We need the cannula that enters the patient's vein, 20 million a year. It is 23G to ISO 9626, held to 0.60 to 0.62 mm outside.

Datum: the ledge in the plastic hub on which its rear end stands. The ledge has a 0.4 mm hole that carries the blood on. The hub's seat is 0.72 mm across, narrowing to 0.6 mm at the ledge, and is filled with epoxy. The glue bead ends 9.7 mm ahead of the ledge, and 19 mm must stand free beyond it.

The joint is pulled with 34 N along the axis. The point has to enter skin with little force and without punching out a core. It touches blood, is sterilised once with ethylene oxide, and is used once.

Length follows from the seat: 9.7 + 19 = 28.7 mm. I take thin-wall tube, 0.6 outside with a 0.1 wall, because its 0.4 bore then meets the ledge's hole without a step.

A pull of 34 N on a section of π x 0.5 x 0.1 = 0.157 mm² is 216 MPa. Soft 304 would be close to yielding, so the stainless tube is used hard drawn.

It is cut to length and ground. The main bevel is 12°, about 2.6 mm long, for a slim entry. Two side facets at 18°, rolled 40° to either side, turn the front of the bevel's rim into cutting edges that meet in a point. The main bevel starts 0.05 above the bottom of the wall, so the facets alone form the tip. All three are flats that a wheel can reach. The rear end is square, to stand on the ledge.

The part in OpenSCAD (millimetres):

```openscad
// Needle. It lies along x, with its point toward +x. The ledge on which its rear end stands is at x = -6 (NEEDLE_BACK), not at the origin.

$fn = 96;

NOSE_END = 2.5;
BEAD_L = 1.2;
NEEDLE_D = 0.6;
NEEDLE_WALL = 0.1;
NEEDLE_FREE = 19;
NEEDLE_BACK = -6;
// lancet point
BEVEL = 12;
BEVEL_LAND = 0.05;
FACET = 18;
FACET_ROLL = 40;
POINT = NOSE_END + BEAD_L + NEEDLE_FREE;

eps = 0.01;

// All that a flat grinds off a cannula along x, whose point lies at the bottom of its wall.
module ground_face(point, d, angle, roll = 0, land = 0) {
    size = 20 * d;
    translate([point, 0, land - d / 2])
        rotate([-roll, 0, 0])
            rotate([0, angle, 0])
                translate([-size / 2, -size / 2, 0])
                    cube(size);
}

module needle_facets() {
    for (roll = [FACET_ROLL, -FACET_ROLL])
        ground_face(POINT, NEEDLE_D, FACET, roll);
}

module tube(d, wall, back, point) {
    translate([back, 0, 0])
        rotate([90, 0, 90])
            linear_extrude(point - back + eps)
                difference() {
                    circle(d = d);
                    circle(r = d / 2 - wall);
                }
}

difference() {
    tube(NEEDLE_D, NEEDLE_WALL, NEEDLE_BACK, POINT);
    ground_face(POINT, NEEDLE_D, BEVEL, land = BEVEL_LAND);
    needle_facets();
}
```
